This is the lid of a small servo: it closes the gear room, holds the upper ends of three axes and bolts the servo to its frame. Zero is its joint face, 39.7 x 19.8, which is also the mounting plane; x runs from mid-length, in mm.

- x -10.1: bearing 6 x 10 x 3, 8.75 to 11.75, 203 N; 5.99 shaft passes out, its spline starting at 12.9, where the horn begins. Wheel 17.2 across, top at 6.0.
- x 1.15: bush 4 x 3, 7.65 to 10.65, 200 N. Wheel 15.7 across, 6.35 to 8.35, dished 7.6 x 0.8 on top.
- x 10.75: bush 4 x 2.4, 8.45 to 10.85, 80 N. Wheel 16 across, top at 1.5.

From below come four 1.4 dowels, 2.2 high, at x -3.85 and 5.85, y ±8.4, and four 2 mm screws at (±17.7, ±7.7), reaching 5.6. A lip on the case below, 1.3 high, enters the gear room in stretches, 0.05 inside its walls and screw posts. Frame screws: 4.5 holes on 49.5 x 10. Label: 10.8 x 16 x 0.2. 60,000 yearly.

Three axes are held in this piece, so their seats and the dowel holes come from one mould. PA6-GF30 takes the loads: the bearing presses with 203 / (10 × 3) = 7 MPa, the long bush, less the chamfers, with 200 / (4 × 2.2) = 23 MPa. These seats have no draft, are 0.03 tight and start with a lead-in. Ribs 0.8 thick tie their bosses to each other and to the walls.

The bearing's floor is relieved inside 8.9, so only the outer ring touches. The bush boss reaches into the wheel's dish. Reliefs follow each wheel's tips. Above them the outside steps in to a gear cover, 17.7 wide with 1.2 walls except at the wider drum round the bearing.

Tabs 2.8 thick carry the frame holes, each open to the end through a 2.4 slot, with a sloping rib between. Screw pilots are 1.6 across and 6.5 deep, deeper than the screws reach. The label lies in a 0.2 recess that protects its edge.

The part in build123d (millimetres):

```python
"""Top case. Heights count from the underside of the whole servo case: the joint face, the brief's zero, is at 27.1 (UPPER_SEAM),
and the lower seam lies between the two case parts below."""

from collections import namedtuple
from functools import cache
from math import copysign, radians, tan
from build123d import *

LENGTH, WIDTH, HEIGHT = 40.1, 20.2, 38.9  # widest at the lower seam; the height is the label pad's
LOWER_SEAM, UPPER_SEAM = 6.3, 27.1
TOP_CORNER_R = 0.5
EDGE_R = 0.15
BLEND_R = 0.2
ROOT_R = 0.3
DRAFT, SHORT_DRAFT = 0.5, 1.5  # on deep walls and on low ones
WALL, ROOM_R, FLOOR_R, MOULD_PLAY = 1.2, 0.5, 0.3, 0.1
STEP_Z, STEP_INSET, SHOULDER_Z = 35.9, 0.35, 36.4
COVER_Z, COVER_W, DRUM_D, BULGE_D = 38.5, 17.7, 19.8, 11.8
PAD_FROM, PAD_TO, PIN_PAD_D = 1.7, 14.2, 4.0
LABEL_L, LABEL_W, LABEL_T, LABEL_R = 10.8, 16.0, 0.2, 0.6
BOSS_STEPS = ((13.0, 39.3), (11.0, 39.9))  # diameter and top
SHAFT_HOLE_D = 6.3
TAB_SPAN, TAB_T, TAB_ROOT_W, TAB_TIP_W, TAB_R = 54.5, 2.8, 19.8, 18.8, 1.0
MOUNT_L, MOUNT_W, MOUNT_D, MOUNT_SLOT = 49.5, 10.0, 4.5, 2.4
RIB_W, RIB_ROOT_H, RIB_TIP_H = 1.5, 1.9, 0.4
SCREW_X = 17.7
SCREW_Y = 7.7
SCREW_HOLE_D = 2.2
PILOT_D = 1.6
PILOT_DEEP = 6.5
POST_R = 2.1
Teeth = namedtuple("Teeth", "module count shift width backlash topped", defaults=(0,))
TOPPED = 0.15
PINION_1, WHEEL_2 = Teeth(0.3, 12, 0.4, 1.9, 0.02, TOPPED), Teeth(0.3, 52, -0.4, 1.2, 0.04)
WHEEL_3 = Teeth(0.4, 38, -0.4, 2.0, 0.02)
PINION_3, OUTPUT_WHEEL = Teeth(0.5, 12, 0.35, 4.5, 0.015, TOPPED), Teeth(0.5, 33, -0.35, 4.0, 0.015)


def centres(pinion, wheel):
    return pinion.module * (pinion.count + wheel.count) / 2


def tip_d(teeth):
    return teeth.module * (teeth.count + 2 + 2 * teeth.shift - 2 * teeth.topped)


OUTPUT_X = -10.1
CENTRE_X = OUTPUT_X + centres(PINION_3, OUTPUT_WHEEL)
SHORT_PIN_X = CENTRE_X + centres(PINION_1, WHEEL_2)
WHEEL_2_Z = 27.4
OUTPUT_Z = 29.1
WHEEL_3_Z = 33.45
END_PLAY, TIP_ROOM, LEAD_IN, LEAD_IN_ANGLE = 0.1, 0.3, 0.3, 30
DISH_DEEP = 0.8
BUSH_D, BUSH_L, LONG_BUSH_L, BUSH_PROUD, BUSH_BOSS_D = 4.0, 2.4, 3.0, 0.2, 6.8
NYLON_PRESS, SMALL_PRESS = 0.03, 0.02  # in moulded seats: of bushes and bearing, and of dowels
LID_BUSH_Z = WHEEL_3_Z + WHEEL_3.width + END_PLAY
LONG_BUSH_Z = LID_BUSH_Z - DISH_DEEP
Bearing = namedtuple("Bearing", "bore d width inner_ring_d outer_ring_d")
UPPER_BEARING = Bearing(6, 10, 3, 6.9, 8.9)
UPPER_BEARING_Z = 35.85
RING_RELIEF = 0.2
ROOM_Z, CEILING_Z, BEARING_BOSS_D, TIE_T = 35.2, 37.3, 12.6, 0.8
DOWEL_D, DOWEL_H, DOWEL_BOSS_D, DOWEL_HOLE_DEEP = 1.4, 2.2, 3.2, 7.5
DOWEL_PLACES = [(x, side * 8.4) for x in (-3.85, 5.85) for side in (-1, 1)]
UP = (Align.CENTER, Align.CENTER, Align.MIN)
SCREW_PLACES = [(sx * SCREW_X, sy * SCREW_Y) for sx in (-1, 1) for sy in (-1, 1)]


def level(z):
    return Plane.XY.offset(z)


def case_size(z, inset=0.0):
    """Length and width of the case at a height above the lower seam."""
    less = 2 * (inset + (z - LOWER_SEAM) * tan(radians(DRAFT)))
    return LENGTH - less, WIDTH - less


def extrude_drafted(amount, angle, mode=Mode.ADD, end_r=0):
    """Extrudes the pending sketch along z, its sides leaning in by the mould's draft and its far end rounded by end_r."""
    for prism in extrude(amount=amount, mode=Mode.PRIVATE).solids():
        faces = prism.faces().sort_by(Axis.Z, reverse=amount < 0)
        prism = prism.draft(faces[1:-1], Plane(faces[0].center(), z_dir=(0, 0, amount)), angle)
        if end_r:
            prism = prism.fillet(end_r, prism.faces().sort_by(Axis.Z, reverse=amount < 0)[-1].edges())
        add(prism, mode=mode)


def boss(x, z, d, amount, angle, mode=Mode.ADD, y=0):
    """A round, drafted boss or hole."""
    with Locations((x, y, z)):
        narrow, way = d / 2 - abs(amount) * tan(radians(angle)), (180 * (amount < 0), 0, 0)
        if angle:
            Cone(d / 2, narrow, abs(amount), align=UP, rotation=way, mode=mode)
        else:
            Cylinder(d / 2, abs(amount), align=UP, rotation=way, mode=mode)


def lead_in(x, z, d, way, y=0):
    """Chamfers the mouth of a hole that runs up (1) or down (-1) from z."""
    boss(x, z, d + 2 * LEAD_IN * tan(radians(LEAD_IN_ANGLE)), copysign(1.5 * LEAD_IN, way), LEAD_IN_ANGLE, Mode.SUBTRACT, y)


def seat(x, z, d, deep, y=0):
    """A seat without draft, with a lead-in at its mouth."""
    boss(x, z, d, deep, 0, Mode.SUBTRACT, y)
    lead_in(x, z, d, deep, y)


def corner_posts(radius):
    """Four blocks, rounded about the screws, that run out through the corners."""
    with BuildSketch() as posts:
        with GridLocations(2 * (SCREW_X + POST_R), 2 * (SCREW_Y + POST_R), 2, 2):
            RectangleRounded(2 * (POST_R + radius), 2 * (POST_R + radius), radius)
    return posts.sketch


def room_outline(z, inset=0.0):
    """The space inside the walls and between the screw posts, drawn in by inset."""
    with BuildSketch() as room:
        Rectangle(*case_size(z, WALL + inset))
        add(corner_posts(POST_R + inset), mode=Mode.SUBTRACT)
        if inset < ROOM_R:
            along, across = room.vertices().group_by(Axis.X), room.vertices().group_by(Axis.Y)
            fillet(along[0] + along[-1] + across[0] + across[-1], ROOM_R)
    return room.sketch


def top_edges(part):
    return part.edges().group_by(Axis.Z)[-1]


def cover_outlines():
    """The gear cover: a drum over the output wheel, a block, and an arc over gear 2."""
    with BuildSketch() as drum, Locations((OUTPUT_X, 0)):
        Circle(DRUM_D / 2)
    with BuildSketch() as block, Locations((OUTPUT_X, 0)):
        Rectangle(PAD_TO - OUTPUT_X, COVER_W, align=(Align.MIN, Align.CENTER))
    with BuildSketch() as arc, Locations((SHORT_PIN_X, 0)):
        Circle(BULGE_D / 2)
    return drum.sketch, block.sketch, arc.sketch


def cover_block(outline, foot):
    """A part of the gear cover with its rounded edge, cut flush with the case's walls."""
    with BuildPart() as block:
        with BuildSketch(level(foot)):
            add(outline)
        extrude_drafted(COVER_Z - foot, DRAFT, end_r=BLEND_R)
        with BuildSketch(level(foot)):
            Rectangle(*case_size(foot))
        extrude_drafted(HEIGHT - foot, DRAFT, Mode.INTERSECT)
    return block.part


def cover_blend(outline, foot):
    """The fillet at its root, as far as the shoulder's flat reaches."""
    with BuildPart() as blend:
        with BuildSketch(level(foot)):
            add(outline)
        extrude_drafted(SHOULDER_Z + 2 * BLEND_R - foot, DRAFT)
        with BuildSketch(level(foot)):
            Rectangle(2 * LENGTH, 2 * WIDTH)
        extrude(amount=SHOULDER_Z - foot)
        fillet(blend.faces().filter_by(Plane.XY).sort_by(Axis.Z)[1].inner_wires()[0].edges(), BLEND_R)
        with BuildSketch(level(STEP_Z)):
            Rectangle(*case_size(STEP_Z, STEP_INSET + BLEND_R))
        extrude(amount=COVER_Z - STEP_Z, mode=Mode.INTERSECT)
    return blend.part


@cache
def top_skin():
    """The outside of the top case, as a solid."""
    length, width = case_size(UPPER_SEAM)
    tab_top, foot = UPPER_SEAM + TAB_T, STEP_Z - BLEND_R
    with BuildPart() as skin:
        with BuildSketch(level(UPPER_SEAM)):
            RectangleRounded(length, width, TOP_CORNER_R)
        extrude_drafted(STEP_Z - UPPER_SEAM, DRAFT, end_r=EDGE_R)
        with BuildSketch(level(STEP_Z)):
            RectangleRounded(*case_size(STEP_Z, STEP_INSET), TOP_CORNER_R)
        extrude_drafted(SHOULDER_Z - STEP_Z, SHORT_DRAFT, end_r=EDGE_R)

        # gear cover, label pad, and the round pad over the centre pin
        for outline in cover_outlines():
            add(cover_block(outline, foot))
            add(cover_blend(outline, foot))
        with BuildSketch(level(foot)):
            with Locations(((PAD_FROM + PAD_TO) / 2, 0)):
                Rectangle(PAD_TO - PAD_FROM, COVER_W)
        extrude_drafted(HEIGHT - foot, DRAFT, end_r=EDGE_R)
        with BuildSketch(level(COVER_Z)):
            with Locations((CENTRE_X, 0)):
                Circle(PIN_PAD_D / 2)
        extrude_drafted(HEIGHT - COVER_Z, DRAFT, end_r=EDGE_R)
        with BuildSketch(level(HEIGHT)):
            with Locations(((PAD_FROM + PAD_TO) / 2, 0)):
                RectangleRounded(LABEL_L + 0.2, LABEL_W + 0.2, LABEL_R + 0.1)
        extrude_drafted(-LABEL_T, SHORT_DRAFT, Mode.SUBTRACT)

        # stepped bearing boss
        for d, top in BOSS_STEPS:
            boss(OUTPUT_X, COVER_Z, d, top - COVER_Z, SHORT_DRAFT)
            fillet(top_edges(skin), EDGE_R)
        fillet([e for e in skin.edges().filter_by(GeomType.CIRCLE) if e.is_closed and abs(e.center().Z - COVER_Z) < 0.01], ROOT_R)

        # tabs, each with two open holes, a fillet at its root and a sloping rib
        root, tip = length / 2 - TOP_CORNER_R, TAB_SPAN / 2
        with BuildSketch(level(UPPER_SEAM)) as tabs:
            Polygon((root, -TAB_ROOT_W / 2), (tip, -TAB_TIP_W / 2), (tip, TAB_TIP_W / 2), (root, TAB_ROOT_W / 2), align=None)
            fillet(tabs.vertices().group_by(Axis.X)[-1], TAB_R)
            mirror(about=Plane.YZ)
            with GridLocations(MOUNT_L, MOUNT_W, 2, 2):
                Circle(MOUNT_D / 2, mode=Mode.SUBTRACT)
            with GridLocations(TAB_SPAN, MOUNT_W, 2, 2):
                Rectangle(TAB_SPAN - MOUNT_L, MOUNT_SLOT, mode=Mode.SUBTRACT)
        extrude_drafted(TAB_T, DRAFT, end_r=EDGE_R)
        wall_x = case_size(tab_top + ROOT_R)[0] / 2
        with BuildSketch(Plane.XZ):
            with Locations((wall_x, tab_top)):
                Rectangle(2 * ROOT_R, 2 * ROOT_R)
                with Locations((ROOT_R, ROOT_R)):
                    Circle(ROOT_R, mode=Mode.SUBTRACT)
            mirror(about=Plane.YZ)
        extrude(amount=width / 2 - TOP_CORNER_R, both=True)
        with BuildSketch(Plane.XZ):
            sunk = tab_top - 2 * EDGE_R
            Polygon((root, sunk), (tip - 0.05, sunk), (tip - 0.1, tab_top + RIB_TIP_H), (root, tab_top + RIB_ROOT_H), align=None)
            mirror(about=Plane.YZ)
        ribs = extrude(amount=RIB_W / 2, both=True, mode=Mode.PRIVATE)
        for rib in ribs.solids():
            add(rib.fillet(BLEND_R, rib.edges().sort_by(Axis.Z)[-4:].sort_by(SortBy.LENGTH)[-2:]))
        with BuildSketch(Plane.YZ.offset(root), Plane.YZ.offset(BLEND_R - tip)):
            with Locations((0, tab_top)):
                Rectangle(RIB_W + 2 * BLEND_R, 2 * BLEND_R)
                with Locations((-RIB_W / 2 - BLEND_R, BLEND_R), (RIB_W / 2 + BLEND_R, BLEND_R)):
                    Circle(BLEND_R, mode=Mode.SUBTRACT)
        extrude(amount=tip - BLEND_R - root)
    return skin.part


bearing_top = UPPER_BEARING_Z + UPPER_BEARING.width
wheel_3_room, drum_room = WHEEL_3_Z + WHEEL_3.width + TIP_ROOM, DRUM_D - 2 * (WALL + STEP_INSET)
with BuildPart() as case:
    add(top_skin())

    # gear room, with reliefs for the wheels' tips
    with BuildSketch(level(UPPER_SEAM)):
        add(room_outline(UPPER_SEAM))
        with Locations(*DOWEL_PLACES):
            Circle(DOWEL_BOSS_D / 2, mode=Mode.SUBTRACT)
    extrude_drafted(ROOM_Z - UPPER_SEAM, DRAFT, Mode.SUBTRACT, FLOOR_R)
    for x, z, wheel in ((OUTPUT_X, OUTPUT_Z, OUTPUT_WHEEL), (SHORT_PIN_X, WHEEL_2_Z, WHEEL_2)):
        boss(x, UPPER_SEAM, tip_d(wheel) + 2 * TIP_ROOM, z + wheel.width + 2 * TIP_ROOM - UPPER_SEAM, DRAFT, Mode.SUBTRACT)
    with BuildSketch(level(ROOM_Z)):
        with Locations((OUTPUT_X, 0)):
            Circle(drum_room / 2)
        with Locations(((OUTPUT_X + PAD_TO - WALL) / 2, 0)):
            Rectangle(PAD_TO - WALL - OUTPUT_X, COVER_W - 2 * WALL)
        with Locations((SHORT_PIN_X, 0)):
            Circle(BULGE_D / 2 - WALL)
        with Locations(*DOWEL_PLACES):
            Circle(DOWEL_BOSS_D / 2 + 2 * FLOOR_R, mode=Mode.SUBTRACT)
    extrude_drafted(CEILING_Z - ROOM_Z, SHORT_DRAFT, Mode.SUBTRACT, FLOOR_R)
    boss(OUTPUT_X, ROOM_Z, drum_room, -FLOOR_R, -SHORT_DRAFT, Mode.SUBTRACT)
    boss(CENTRE_X, UPPER_SEAM, tip_d(WHEEL_3) + 2 * (TIP_ROOM + MOULD_PLAY / 2), wheel_3_room - UPPER_SEAM, DRAFT, Mode.SUBTRACT)

    # bosses of bearing and bushes, tied to each other and to the cover's walls
    bush_seats = ((CENTRE_X, LONG_BUSH_Z, LONG_BUSH_L), (SHORT_PIN_X, LID_BUSH_Z, BUSH_L))
    boss(OUTPUT_X, CEILING_Z, BEARING_BOSS_D, wheel_3_room - CEILING_Z, SHORT_DRAFT)
    for x, z, _ in bush_seats:
        boss(x, CEILING_Z, BUSH_BOSS_D, z + BUSH_PROUD - CEILING_Z, SHORT_DRAFT)
    with BuildSketch(level(CEILING_Z)):
        with Locations((CENTRE_X, 0), (SHORT_PIN_X, 0)):
            Rectangle(TIE_T, COVER_W - WALL)
        with Locations((OUTPUT_X, 0)):
            Rectangle(TIE_T, DRUM_D - 2 * WALL)
            Rectangle(SHORT_PIN_X + BULGE_D / 2 - WALL / 2 - OUTPUT_X, TIE_T, align=(Align.MIN, Align.CENTER))
    extrude_drafted(wheel_3_room - CEILING_Z, SHORT_DRAFT)
    for x, z, length in bush_seats:
        seat(x, z + BUSH_PROUD, BUSH_D - NYLON_PRESS, length - BUSH_PROUD)

    # seat of the upper bearing, 10 x 3; its floor bears on the outer ring only
    seat(OUTPUT_X, wheel_3_room, UPPER_BEARING.d - NYLON_PRESS, bearing_top - wheel_3_room)
    boss(OUTPUT_X, bearing_top, UPPER_BEARING.outer_ring_d, RING_RELIEF, 20, Mode.SUBTRACT)
    boss(OUTPUT_X, bearing_top, SHAFT_HOLE_D + 0.1, BOSS_STEPS[-1][1] - bearing_top, 2.5, Mode.SUBTRACT)

    # seats of the dowels, cored on with draft against sink
    for x, y in DOWEL_PLACES:
        seat(x, UPPER_SEAM, DOWEL_D - SMALL_PRESS, DOWEL_H + TIP_ROOM, y)
        boss(x, UPPER_SEAM, DOWEL_D - MOULD_PLAY, DOWEL_HOLE_DEEP, DRAFT, Mode.SUBTRACT, y)

    # pilot holes of the case screws
    with Locations(*[(x, y, UPPER_SEAM) for x, y in SCREW_PLACES]):
        Cylinder(PILOT_D / 2, PILOT_DEEP, align=UP, mode=Mode.SUBTRACT)
        Cone(SCREW_HOLE_D / 2, PILOT_D / 2, 1.5 * LEAD_IN, align=UP, mode=Mode.SUBTRACT)

result = case.part
```
